A small robot's body can lie down and roll on two wheels and a loose 10 mm steel ball. This part is the bearing behind that ball.

Take the body's face as zero. The ball's centre lies 2.4 mm in front of it. The shell's boss keeps the ball from falling out forward. Behind the ball the boss has a round bore, 10.8 mm wide where it begins at a shoulder 0.4 mm in front of the face, and widening to 10.9 mm where it ends, at the inside of the shell's wall, 1.8 mm behind the face. A circuit board stands behind the bore, its front 5.4 mm behind the face.

The ball must turn freely every way under the whole weight, 130 g with its load, or 1.3 N, on floors that bring in dust. The part drops in from behind during assembly. Quantity: 30,000 a year.

A steel ball that slides in its seat wants a slippery plastic, so the cup is moulded in acetal. At 1.3 N the load is no problem.

The seat is a sphere of 5.15 mm radius round the ball's centre, which leaves 0.15 mm all round. The rim stops 0.25 mm in front of the face, well behind the ball's equator, so the seat has no undercut and the mould opens straight.

Outside, the cup is 10.7 mm at the foot and tapers 0.6 degrees, to slip into the bore. Its foot stands on the board, and the rim ends 0.15 mm short of the shell's shoulder. The board thus traps it without squeezing it and no fastener is needed.

A solid foot would be a thick lump that sinks as it cools. I hollow it 1.45 mm deep, which leaves 1.2 mm under the ball. Round that thin middle a ring up to 2.6 mm thick remains, and it will still sink a little. The ball is pressed against the middle and the outside has play in the bore, so I accept that.

CAD program (OpenSCAD, mm):

```openscad
// Ball cup. About Z, which points to the rear, with the face at z = 0; its foot stands on the lower board.

$fn = 96;

DRAFT = 1;
FINE_DRAFT = 0.6;
BALL = 10;
BALL_D = -2.4;
BALL_PLAY = 0.15;
CUP_DIA = 10.7;
CUP_RIM_D = -0.4;
CUP_WALL = 1.2;
TRAP_PLAY = 0.15;  // of the cup between shell and board
BOARD_T = 1;
LOWER_D = 6.4;  // the lower board's back
eps = 0.01;

foot = LOWER_D - BOARD_T;
r = BALL / 2 + BALL_PLAY;

// A disc of diameter d at z = top, narrowing by taper down to z = bottom; over lengthens it above the top.
module pad(d, top, bottom, taper, over = 0) {
    translate([0, 0, bottom])
        cylinder(
            h = top - bottom + over,
            r1 = d / 2 - (top - bottom) * tan(taper),
            r2 = d / 2 + over * tan(taper)
        );
}

difference() {
    pad(CUP_DIA, foot, CUP_RIM_D + TRAP_PLAY, FINE_DRAFT);
    pad(CUP_DIA - 2 * CUP_WALL, foot, BALL_D + r + CUP_WALL, DRAFT, eps);
    translate([0, 0, BALL_D])
        sphere(r);
}
```
